- Purpose: an earth path between a transformer's frame beam and a steel tie plate that crosses the beam's edge. It also keeps the plate from sliding off its pins.
- The beam is a painted steel tube, 50 mm wide across its edge face. Its corners are rounded to 8 mm, so the middle 34 mm of that face is flat. Datum: that face, and the middle of the plate's width.
- The plate is 70 mm wide and stands square to the face. Its bare surface lies 0.5 mm beyond the beam's side.
- It has two tapped M8 holes, 32 mm apart, 15 mm from the datum face.
- The bolts have 16 mm washers and are tightened from the beam's side.
- Contact must stay metal to metal for life, in a room that hums at 100 Hz.
- 2,000 a year.

Two faces at right angles have to be joined, so stock steel angle does it: 25 × 25 × 4 mm, sawn to 60 mm. One leg is welded to the beam. The other, kept free of paint, bolts flat against the plate.

The 10 mm holes leave an M8 bolt 1 mm of play each way, which takes up the error of the welded position. They sit 15 mm up the leg. A 16 mm washer then clears the other leg by 3 mm and stays 2 mm inside the free edge.

Two bolts rather than one stop the plate from turning on its joint, and keep a contact if one works loose. At 60 mm long, the angle holds both washers with 6 mm to spare at each end.

CAD program (FreeCAD, mm):

```python
"""Earth cleat."""

import FreeCAD as App
import Part
from FreeCAD import Vector

CLEAT_L, CLEAT_LEG, CLEAT_T = 60, 25, 4  # stock angle
CLEAT_HOLE, CLEAT_BOLT_PITCH, CLEAT_BOLT_Z = 10, 32, 15  # two M8

length = CLEAT_L
leg = CLEAT_LEG
wall = CLEAT_T
hole = CLEAT_HOLE
bolt_z = CLEAT_BOLT_Z
bolts = 2

corner = Vector(-length / 2, 0, 0)
cleat = Part.makeBox(length, leg, wall, corner)
cleat = cleat.fuse(Part.makeBox(length, wall, leg, corner)).removeSplitter()

for i in range(bolts):
    x = (i - (bolts - 1) / 2) * CLEAT_BOLT_PITCH
    cleat = cleat.cut(
        Part.makeCylinder(hole / 2, wall + 2, Vector(x, -1, bolt_z), Vector(0, 1, 0))
    )

result = cleat
Part.show(result)
```
